- Keeps mud and water away from the plug between a battery pack and a robot's hull wall.
- The hull wall is flat and painted. The connector in it has a round flange of 28 mm; take its axis as datum.
- The pack has a round recess on the same axis, 43 mm across and 2 mm deep, with a hole of 29 mm in its floor.
- Two screws pull the pack home until it meets the wall.
- The pack is pulled off and pushed on in the field; the seal must stay on the hull.
- Rain, mud, −10 to 40 °C.
- Four in each robot, 240 a year.

A flat ring of closed-cell foam seals against paint at low force, so two screws can still bring the pack home. The ring is 3 mm thick in a recess of 2 mm, which squeezes it by a third when pack and wall meet.

It is 42 mm outside, 0.5 mm clear of the recess all round, and 32 mm inside. That leaves a band 5 mm wide, lying wholly on the recess floor outside the 29 mm hole, and 2 mm clear of the connector's flange.

It is laser-cut from self-adhesive EPDM sheet. That needs no tool, and the adhesive keeps the ring on the hull when the pack comes off.

CAD program (CadQuery, mm):

```python
"""Pack gasket."""

import cadquery as cq

FOAM_T = 3
FOAM_W = 5
GASKET_D = 42


def make_ring(bore, outside, width):
    return cq.Workplane("XY").circle(outside / 2).circle(bore / 2).extrude(width)


def make_pack_gasket():
    """It keeps mud from a pack's connector."""
    return make_ring(GASKET_D - 2 * FOAM_W, GASKET_D, FOAM_T)


result = make_pack_gasket()
```
